A ball screw drives a carriage along a granite bed. This part carries the screw's free end and is also the carriage's end stop.

Take the screw's axis, in the plane where the carriage's buffers land, as datum. The granite is 35 mm below. A 10 × 26 × 8 bearing, pressed on the screw, occupies the first 8 mm behind the plane. Its outer ring must be free to slide 1 mm further as the screw grows. Two buffers of 12 mm diameter land 21 mm to each side and 28 mm up. If the carriage runs in at full speed with its motor coasting, they deliver 2.9 kN together.

At the end of travel the carriage passes over the part: its tunnel is 76 mm wide, with a roof 35 mm above the axis. The granite's maker bonds M5 inserts and drills pin holes wherever we ask. The part is aligned by the bearing itself, and must return to that place after removal. 120 a year.

Everything has to fit under the carriage's tunnel, so the block is 66 mm wide and ends 33 mm above the axis: 5 mm free at each side and 2 above.

It is milled from 6061 and anodised. The bearing's seat is bored 9 mm deep from the buffer side, which leaves the ring its 1 mm of float, and a 21 mm bore behind forms the shoulder.

The blow acts 63 mm above the stone: 2.9 kN × 63 = 183 N m. With the body 50 mm long, the two front M5 screws take about 2.1 kN each. Four screws stand in deep counterbores, so their heads clear the tunnel and 30 mm of metal is clamped.

A toe 6 mm thick and 16 long reaches out behind, with two 10 mm holes for 4 mm pins and their bushes. It stays accessible once the block sits on the bearing, so the pins go in after alignment. The granite's maker has by then drilled the stone's 4.02 mm pin holes. Finished pin holes in the toe would have to meet those within about 0.02 mm, while the screws' holes let the block settle up to 0.25 mm to any side. So each pin wears a steel bush, 4.02 bore, 8 outside and 6 long, which has 1 mm of room all round in the toe. The stone is waxed around its pin holes before the block slides over. Once it is aligned and screwed down, the pins, greased, are put through their bushes into the stone, and the gap around each bush is filled with epoxy from above. The bushes then belong to the toe, and the pins can be drawn and put back: their play lets the block return within 0.04 mm. The pins hold the blow at 115 MPa in shear, even without friction, and each bush presses on its epoxy with 1450 / (8 × 6) = 30 MPa, less than half of what that bears.

CAD program (CadQuery, mm):

```python
"""Tail block. Carries the screw's tail, and takes the buffers' blow.

The origin is on the screw's axis, in the plane where the buffers land. Y is up (BACK here, and FRONT is down); z runs along the screw toward the carriage.
"""

import cadquery as cq

CLEAR = {3: 3.4, 4: 4.5, 5: 5.5, 6: 6.6, 12: 13.5}
SINK = {3: 6.5, 4: 8, 5: 9.5}
LEAD_IN = 0.5
BUSH_HOLE = 10  # a steel bush, 8 outside, is bonded in around each pin once the block is aligned
B6000 = (10, 26, 8)
CENTRE_H = 35
HOUSING_W = 66
TAIL_T = 50
TAIL_SEAT = 5
TAIL_FLOAT = 1  # behind a tail bearing, for the screw's length and its growth
TAIL_BOLTS = [(x, z) for x in (-24, 24) for z in (-10, -40)]
TOE_L = 16
TOE_T = 6
TAIL_DOWELS = [(x, -TAIL_T - TOE_L / 2) for x in (-24, 24)]

tail = (
    cq.Workplane("YZ")
    .polyline([
        (-CENTRE_H, 0),
        (HOUSING_W / 2, 0),
        (HOUSING_W / 2, -TAIL_T),
        (TOE_T - CENTRE_H, -TAIL_T),
        (TOE_T - CENTRE_H, -TAIL_T - TOE_L),
        (-CENTRE_H, -TAIL_T - TOE_L),
    ])
    .close()
    .extrude(HOUSING_W / 2, both=True)
)

# A bored seat with its lead-in.
tail = (
    tail.faces(">Z").workplane(origin=(0, 0, 0))
    .cboreHole(21, B6000[1], B6000[2] + TAIL_FLOAT)
    .faces(">Z").edges("%CIRCLE").chamfer(LEAD_IN)
)

tail = (
    tail.faces(">Y").workplane(origin=(0, 0, 0))
    .pushPoints(TAIL_BOLTS)
    .cboreHole(CLEAR[5], SINK[5], HOUSING_W / 2 + TAIL_SEAT)
)

tail = (
    tail.faces("<Y").workplane(origin=(0, 0, 0))
    .pushPoints(TAIL_DOWELS)
    .hole(BUSH_HOLE, TOE_T)
)

result = tail
```
